On this pool cleaner a head turns on the cover until a claw on its hinged vane meets a stop. You are designing that stop; 40,000 a year. x is the distance from the head's axis, z the height above the pool floor.

The cover slopes: z = 151.5 at x = 74, falling 0.475 mm per mm outward. It has two 7 mm sockets, with floors at x = 86, z = 136 and x = 100, z = 129, each with a 3.3 mm hole. Two 3 mm air vents at x = 81.5, y = ±8 must stay open.

The vane's hinge is a radial line at z = 166. Its claw is open from x = 100.3 to 105. It needs an edge 5.5 mm below the hinge and 8.9 mm from it, on the −y side, and must slide off freely as the vane rises. The head pushes with 33 mN·m. The claw is polypropylene, and everything is wet.

33 mN·m at a radius of 104 mm is only 0.3 N, so friction matters here and strength doesn't. Acetal slides well on polypropylene, and it moulds cheaply.

A foot 2.5 mm thick follows the cover's slope. Two 6.5 mm bosses drop into the sockets and take screws from below, so none shows on top. Two shallow ducts under the foot's inner end lead the vents' air out.

A fin 3.4 mm thick at its top rises to z = 160.5, which is 5.5 mm under the hinge. From it a lip runs out to y = −7.0. √(7.0² + 5.5²) = 8.9 mm, where the claw wants its edge. The lip's end is cut back underneath, so the claw touches only the upper edge. It spans x = 101.5 to 107.5 and clears the claw's web at 100.3. A slide forms its underside.

CAD program (OpenSCAD, mm):

```openscad
// Vane stop.

$fn = 96;
eps = 0.01;

CROWN_Z = 151.5;
CREASE_X = 74;
SHOULDER_R = 340;
SHOULDER_FALL = 0.475;
VENT_D = 3;
STOP_VENT = [81.5, 8];
STOP_IN = 79;  // ends of a vane stop's foot
STOP_OUT = 108;
STOP_TIP = 160.5;
STOP_T = 4;
LIP_X = [101.5, 107.5];  // the lip that the vane hooks over
LIP_T = 1.9;
STOP_SEATS = [[86, 136], [100, 129]];  // x and height of the screw seats
VANE_Z = 166;
CLAW_R = 9;
PILOT = 2.3;
BOSS = 6.5;
SIDES = [-1, 1];

// The points of an arc of radius r that rounds corner p between a and b.
function rounded(a, p, b, r, steps = 24) =
    let (
        u = (a - p) / norm(a - p),
        v = (b - p) / norm(b - p),
        half = acos(u * v) / 2,
        centre = p + (u + v) / norm(u + v) * r / sin(half),
        start = p + u * r / tan(half) - centre,
        from = atan2(start[1], start[0]),
        sweep = (cross(u, v) < 0 ? 1 : -1) * (180 - 2 * half)
    )
    [for (i = [0:steps]) centre + r * [cos(from + sweep * i / steps), sin(from + sweep * i / steps)]];

function xy(p) = [p[0], p[1]];

// A closed polygon; a third number rounds that corner.
module outline(points) {
    n = len(points);
    polygon([
        for (i = [0:n - 1])
            let (p = points[i])
            each len(p) > 2
                ? rounded(xy(points[(i + n - 1) % n]), xy(p), xy(points[(i + 1) % n]), p[2])
                : [p]
    ]);
}

// A convex profile with rounded corners, drawn up from root to tip and narrowing by its draft.
module drafted(root, tip, radius, draft = 1) {
    hull() {
        translate([0, 0, root])
            linear_extrude(height = eps)
                offset(r = radius) offset(delta = -radius) children();
        translate([0, 0, tip - eps])
            linear_extrude(height = eps)
                offset(r = radius - (tip - root) * tan(draft)) offset(delta = -radius) children();
    }
}

// A round boss from root down to tip; d at the tip, wider towards the root.
module post(x, root, tip, d, draft = 0.75) {
    translate([x, 0, tip])
        cylinder(h = root - tip, r1 = d / 2, r2 = d / 2 + (root - tip) * tan(draft));
}

// A hole left by a mould's tapered pin; d half-way up.
module cored(x, mouth, end, d, draft = 0.55) {
    length = end - mouth;
    translate([x, 0, mouth - eps])
        cylinder(h = length + eps,
                 r1 = d / 2 + (length / 2 + eps) * tan(draft),
                 r2 = d / 2 - length / 2 * tan(draft));
}

// The cone of the cover's right shoulder, or one this far above it.
module shoulder(lift) {
    r = SHOULDER_R + lift * norm([1, SHOULDER_FALL]);
    translate([CREASE_X, 0, CROWN_Z - SHOULDER_R])
        rotate([0, 90, 0])
            cylinder(h = 50, r1 = r, r2 = r - 50 * SHOULDER_FALL, $fn = 720);
}

// Lead the cover's air out from under a vane stop's foot.
module vent_ducts() {
    for (s = SIDES)
        translate([STOP_VENT[0] - 1, s * STOP_VENT[1], 0])
            drafted(135, CROWN_Z + 1, 1)
                square([8, VENT_D + 1.5], center = true);
}

module foot() {
    intersection() {
        drafted(128, 154, 1.5)
            polygon([[STOP_IN, -12], [STOP_OUT, -9], [STOP_OUT, 9], [STOP_IN, 12]]);
        shoulder(2.6);
    }
}

// The upright fin, thinner towards its tip.
module fin() {
    low = 125;
    high = STOP_TIP + 1;
    half_low = STOP_T / 2 - 0.3 + (STOP_TIP - low) * tan(0.7);
    half_high = STOP_T / 2 - 0.3 + (STOP_TIP - high) * tan(0.7);
    intersection() {
        rotate([90, 0, 0])
            linear_extrude(height = 2 * STOP_T, center = true)
                outline([[83, 144], [STOP_OUT - 0.1, 132], [STOP_OUT + 0.1, 138.5],
                         [113.5, 154, 3], [111, STOP_TIP, 3], [LIP_X[0] - 0.2, STOP_TIP],
                         [96, 146.5, 3], [83, 149.4]]);
        translate([STOP_IN, 0, 0])
            rotate([90, 0, 90])
                linear_extrude(height = 40)
                    polygon([[-half_low, low], [half_low, low], [half_high, high], [-half_high, high]]);
    }
}

module lip() {
    reach = sqrt(pow(CLAW_R - 0.1, 2) - pow(VANE_Z - STOP_TIP, 2));
    translate([LIP_X[0], 0, 0])
        rotate([90, 0, 90])
            linear_extrude(height = LIP_X[1] - LIP_X[0])
                polygon([[0, STOP_TIP], [-reach, STOP_TIP], [1.4 - reach, STOP_TIP - 1.3], [0, STOP_TIP - LIP_T]]);
}

module screw_bosses() {
    intersection() {
        for (seat = STOP_SEATS)
            post(seat[0], CROWN_Z, seat[1], BOSS);
        shoulder(1.5);
    }
}

difference() {
    union() {
        difference() {
            union() {
                foot();
                fin();
                lip();
            }
            shoulder(0.1);
            vent_ducts();
        }
        screw_bosses();
    }
    for (seat = STOP_SEATS)
        cored(seat[0], seat[1], CROWN_Z + 0.5 - (seat[0] - CREASE_X) * SHOULDER_FALL, PILOT);
}
```
